Under a robot's camera head, this shell turns with the pan axis and hides the bracket, the tilt servo and the cables. Take the crossing of pan and tilt axes as datum, with the head facing -x: the bracket's base, 40 mm wide in x, has its top at z -98 with M3 threads at x ±12, y -22, its upright leg and the pan screws fill y -12 to 26, and the tilt servo is 50 mm across and 42 mm long on the tilt axis. The head nods 15 degrees up and 30 down round the shell, through a slot 88 mm wide that must not gape (with the head level, its front edge under the chin is at x -87, z -63 and its back edge at x 50, z 23), while a fixed cover lies below at z -107.4 with a 54 mm hole to hide; the shell bears only its own weight, and 60 are needed a year.

Nothing loads this part but its own weight and the light pull of a fabric sleeve, while its rim, dome and inner floor would need a mould with slides. I print it in PA12 with 2.5 mm walls.

The tube is 84 mm across and clears the servo's corners. Its foot flares to 96 mm, hides the 54 mm hole and runs 1.4 mm above the fixed cover. A 3 mm floor rests on the bracket and takes two M3 screws. It is cut away where the bracket's leg and the pan screws stand.

The rim slopes, from 49 mm below the tilt axis in front to 25 mm above it at the back, which opens the front for the parts that carry the cameras. At the back a piece of a 50 mm radius dome, centred on the tilt axis, closes the top. It keeps its 50 mm radius down to z 0, 8 mm outside the tube, which leaves 5 mm behind at every nod; trimmed to the tube's 84 mm, it would leave up to 13 mm.

In front of the tube the slot's edge stands off 45 mm with the head level and 58 mm at 15 degrees up, yet comes within 2 mm at 30 degrees down, so no rigid shell can fill the gap. A sleeve of stretch fabric does. It is glued inside the sloping rim and joins it to the slot's edge, round the front and both sides as far as the dome. In front it spans 43 to 60 mm: cut to 43 mm, it stretches by 40%, which a knit with elastane takes. Its free edge carries loop tape, because the chin comes off with the face, and I ask the head's designer for hook tape 10 mm wide inside the slot's edge.
 An 8 mm hole in the dome lets a key reach the screw under it.

The part in FreeCAD (millimetres):

```python
"""Neck."""

import math
import FreeCAD as App
import Part
from FreeCAD import Vector

SHOULDER_Z = 1430
SHOULDER_Y = 395  # middle of the robot's body to an arm's second joint
BASE_REACH = 310  # foot of the arm to its second joint
TILT_Z = 1675
CLEAR = {2.5: 2.9, 3: 3.4, 4: 4.5, 5: 5.5, 6: 6.6, 8: 9, 10: 11, 12: 13.5, 16: 17.5}
COVER_WALL = 2.5
BLOCK = (230, 2 * (SHOULDER_Y - BASE_REACH), 200)
FACE_LEAN = 27
HOOD_RAKE = 21
NECK_R = 42
NECK_FLARE = 6
VISOR_R, VISOR_W = 50, 60  # the dome's radius, and its width along the tilt axis
SERVO_H = 42
HORN_BOLT_R = 13
BRACKET = 5
BRACKET_W = 40
NECK_FLOOR = 3
NECK_SCREWS = ((12, -22), (-12, -22))


def block(x, y, z, r=0):
    """A block between pairs of coordinates, its upright edges rounded by r."""
    box = Part.makeBox(x[1] - x[0], y[1] - y[0], z[1] - z[0], Vector(x[0], y[0], z[0]))
    if r:
        upright = [e for e in box.Edges if e.BoundBox.ZLength > (z[1] - z[0]) / 2]
        box = box.makeFillet(r, upright)
    return box


def about(size, middle=0):
    return middle - size / 2, middle + size / 2


def cylinder(r, z0, z1, x=0, y=0):
    return Part.makeCylinder(r, z1 - z0, Vector(x, y, z0))


def dome(r):
    """A sphere with its seam at the back."""
    return Part.makeSphere(r).rotated(Vector(0, 0, 0), Vector(0, 0, 1), 180)


HORN_Z = SHOULDER_Z + BLOCK[2] / 2 + SERVO_H - TILT_Z


def neck_body():
    """Its foot flares out over the fixed cover."""
    r, foot = NECK_R, HORN_Z - 3
    # the arc of radius NECK_FLARE turns from the upright wall into the sloping foot
    turn = math.pi / 2 - math.atan2(3 - 1.2, NECK_FLARE)
    centre = Vector(r + NECK_FLARE, 0, foot + 3 + NECK_FLARE * math.tan(turn / 2))
    wall, middle, slope = [centre - Vector(math.cos(a), 0, math.sin(a)) * NECK_FLARE for a in (0, turn / 2, turn)]
    sides = Part.makePolygon([
        wall,
        Vector(r, 0, 60),
        Vector(0, 0, 60),
        Vector(0, 0, foot),
        Vector(r + NECK_FLARE, 0, foot),
        Vector(r + NECK_FLARE, 0, foot + 1.2),
        slope,
    ])
    profile = Part.Wire(sides.Edges + [Part.Arc(slope, middle, wall).toShape()])
    return Part.Face(profile).revolve(Vector(0, 0, 0), Vector(0, 0, 1), 360)


visor = dome(VISOR_R).cut(dome(VISOR_R - COVER_WALL))
# at its full radius down to the tilt axis, it stays 5 from the slot's back edge at every nod
visor = visor.common(block((2, VISOR_R + 1), about(VISOR_W), (0, VISOR_R + 1)))

# a sleeve of stretch fabric joins its sloping rim to the head's slot
opening = block((-200, 8), about(200), about(300)).rotated(Vector(0, 0, 0), Vector(0, 1, 0), FACE_LEAN + HOOD_RAKE)
opening = opening.cut(block((2, VISOR_R), about(VISOR_W), (-VISOR_R, math.sqrt(VISOR_R ** 2 - NECK_R ** 2) - 1)))
opening = opening.fuse(block(about(200), about(200), (VISOR_R / 2, 100))).removeSplitter()

part = neck_body()
part = part.cut(cylinder(NECK_R - COVER_WALL, HORN_Z - 3, 60)).cut(opening)
floor_z = HORN_Z + BRACKET
part = part.fuse(cylinder(NECK_R - 1, floor_z, floor_z + NECK_FLOOR)).removeSplitter()
part = part.fuse(visor).removeSplitter()
part = part.cut(block(about(BRACKET_W + 2), (-HORN_BOLT_R - 1, SERVO_H / 2 + BRACKET + 1), (HORN_Z, 0), 1))
for x, y in NECK_SCREWS:
    part = part.cut(cylinder(CLEAR[3] / 2, floor_z, floor_z + NECK_FLOOR, x, y))
part = part.cut(cylinder(8 / 2, 0, VISOR_R, *NECK_SCREWS[0]))

result = part.removeSplitter()
Part.show(result)
```
